A robot's turret is an open tub. This part roofs its rear and the cable passage in its middle. Datum: the turning axis, x to the rear, on the tub's rim.

- Rim: flat where x exceeds 7 mm, outer edge 202 to 210 mm from the axis; M5 threads at radius 187 mm, at −42°, −3°, 36° and 74°.
- Lifting eyes with 30 mm collars must bear on the rim itself, at radius 178 mm, −22° and 25°.
- A motor 126 mm square, its corners cut off 65 mm from its middle, rises at (32, −99), one side facing 108°. A rib stands forward of x = −60.
- A grease nipple at (−14, 79), its top 58 mm below the rim, must stay within reach of a grease gun from above.
- On the axis, a snap-in cable ring for a 60 mm hole; its groove is 3.3 mm wide, for 3 mm sheet.
- Cable clamp: two M6 screws at (45.5, 140) and (78.5, 140).
- At (150, 0) stands a closed 25 mm square tube that must drain after coating; it brings 7 N m.
- 300 a year, workshop air with weld spatter.

Everything this part does can be done by one flat sheet, so it is laser cut from S235 with no bends. The ring's groove asks for 3 mm. Steel also lets the square post be welded on; the two are then powder coated together, and a 10 mm hole under the post lets it drain.

The outline is a 203 mm circle that rests on the rim, cut away where other parts rise. One edge runs along the motor's side with 3 mm to spare. A tongue reaches forward round the cable hole to x = −42, well clear of the rib. Corners are rounded by 6 mm.

Two 34 mm holes let the lifting eyes' collars through, so that lifting loads go into the casting and never bend the sheet. The four rim screws have 5.5 mm holes. Stress from the post's 7 N m is estimated at 85 MPa, still to be tested.

CAD program (CadQuery, mm):

```python
"""Turret cover."""

import math
import cadquery as cq

CLEAR = {3: 3.4, 4: 4.5, 5: 5.5, 6: 6.6, 8: 9, 10: 11, 12: 13.5, 16: 18}


def polar(r, angle):
    return r * math.cos(math.radians(angle)), r * math.sin(math.radians(angle))


COVER_SCREWS = [polar(187, a) for a in (-42, -3, 36, 74)]
TURRET_EYES = [polar(178, a) for a in (-22, 25)]
EYE_CUTOUT = 34
TURRET_COVER_R, TURRET_COVER = 203, [(18, 100), (-42, 20), (-42, -28), (-16, -45), (112, -3)]
TURRET_COVER_T, HARNESS_CLAMP_AT = 3, (62, 140)
HARNESS_CLAMP_SPAN = 33
TUBE_ENTRY_D = 60
HARNESS_CLAMP_HOLES = [(HARNESS_CLAMP_AT[0] + side * HARNESS_CLAMP_SPAN / 2, HARNESS_CLAMP_AT[1]) for side in (-1, 1)]
MAST_X = 150
MAST_DRAIN = 10


def make_turret_cover():
    # The rim's arc runs between the straight sides at the first and last x of TURRET_COVER
    x_start, x_end = TURRET_COVER[-1][0], TURRET_COVER[0][0]
    rim_start = (x_start, -math.sqrt(TURRET_COVER_R**2 - x_start**2))
    rim_end = (x_end, math.sqrt(TURRET_COVER_R**2 - x_end**2))
    return (
        cq.Workplane("XY")
        .moveTo(*rim_start)
        .threePointArc((TURRET_COVER_R, 0), rim_end)
        .polyline(TURRET_COVER, includeCurrent=True)
        .close()
        .extrude(TURRET_COVER_T)
        .edges("|Z")
        .fillet(6)
        .faces(">Z")
        .workplane(origin=(0, 0, 0))
        .pushPoints([(0, 0)])
        .hole(TUBE_ENTRY_D)
        .pushPoints([(MAST_X, 0)])
        .hole(MAST_DRAIN)
        .pushPoints(COVER_SCREWS)
        .hole(CLEAR[5])
        .pushPoints(TURRET_EYES)
        .hole(EYE_CUTOUT)
        .pushPoints(HARNESS_CLAMP_HOLES)
        .hole(CLEAR[6])
    )


result = make_turret_cover()
```
